The outer end of a reducer in a robot's wrist needs closing against coolant mist, with its grease kept in. Take the rear face of the reducer's 152 mm rim as datum. Inside the rim a 121.96 mm round body stands 9 mm proud, and within that a 102 mm carrier reaches 17 mm. The carrier stands still while rim and cover swing round it at 250°/s. Twelve M6 screws on a 138 mm circle pass through cover and rim into the housing. Each clamps with about 9 kN, and their friction carries the joint's 620 N m peak, so the cover is part of that clamped stack. Grease is filled or let out here through an R1/8 taper plug. Production is 1,500 a year.

This is a lid that also works as a washer for twelve loaded screws, so thin sheet or plastic would let the joint settle. I turn it from 6061-T6. Each head bears out to 9.4 mm round a 6.6 mm hole, and 9,000 N on those 35 mm² makes 257 MPa, only just below the alloy's yield of about 275; tighter screws would sink in.

A 122 mm pocket, 10 mm deep, centres the cover on the reducer's body and leaves 1 mm at its floor, so the cover seats on the rim. Liquid gasket on that face keeps the grease in and the mist out. Further in, a 110 mm bore clears the standing carrier by 4 mm, and the ceiling at 23 mm is 6 mm beyond it.

The screw heads sit in counterbores with 11 mm of metal beneath. The outside matches the rim at 152 mm and steps in to a crown 31 mm high. That leaves 8 mm over the ceiling for the taper thread in the middle.

The part in OpenSCAD (millimetres):

```openscad
// Bend cover.

$fn = 96;
eps = 0.01;

R1_8 = 9.728;  // pipe thread, ISO 7 and 228
CLEAR = 6.6;  // M6 screws
COUNTERBORE = 11;

BEND_GEAR_BODY = 122;
CASE_SPOTS_D = 138;
CASE_SPOTS = 12;
CASE_SPOTS_START = 15;

BEND_COVER_H = 31;
BEND_COVER_TOP = 23;  // underside of the top wall
SCREW_SEAT = 11;

// Corners (diameter, z): up the outside, then down the inside
BEND_COVER_OUTSIDE = [
    [151, 0], [152, 0.5], [152, 15], [148, 18],
    [124, 20], [108, 30], [104, BEND_COVER_H], [0, BEND_COVER_H]
];
BEND_COVER_INSIDE = [
    [0, BEND_COVER_TOP], [90, BEND_COVER_TOP], [110, 19], [110, 10],
    [BEND_GEAR_BODY, 10], [BEND_GEAR_BODY, 0.5], [BEND_GEAR_BODY + 1, 0]
];

module ring(d, count, start = 0) {
    for (k = [0 : count - 1])
        rotate([0, 0, start + 360 * k / count])
            translate([d / 2, 0, 0])
                children();
}

module turned() {
    rotate_extrude($fn = 240)
        polygon([for (p = concat(BEND_COVER_OUTSIDE, BEND_COVER_INSIDE)) [p[0] / 2, p[1]]]);
}

module reducer_screw() {
    translate([0, 0, -1])
        cylinder(d = CLEAR, h = SCREW_SEAT + 1 + eps);
    translate([0, 0, SCREW_SEAT])
        cylinder(d = COUNTERBORE, h = 10);
}

module grease_port() {
    translate([0, 0, BEND_COVER_TOP - 1])
        cylinder(d = R1_8, h = BEND_COVER_H - BEND_COVER_TOP + 2);
}

difference() {
    turned();
    ring(CASE_SPOTS_D, CASE_SPOTS, CASE_SPOTS_START)
        reducer_screw();
    grease_port();
}
```
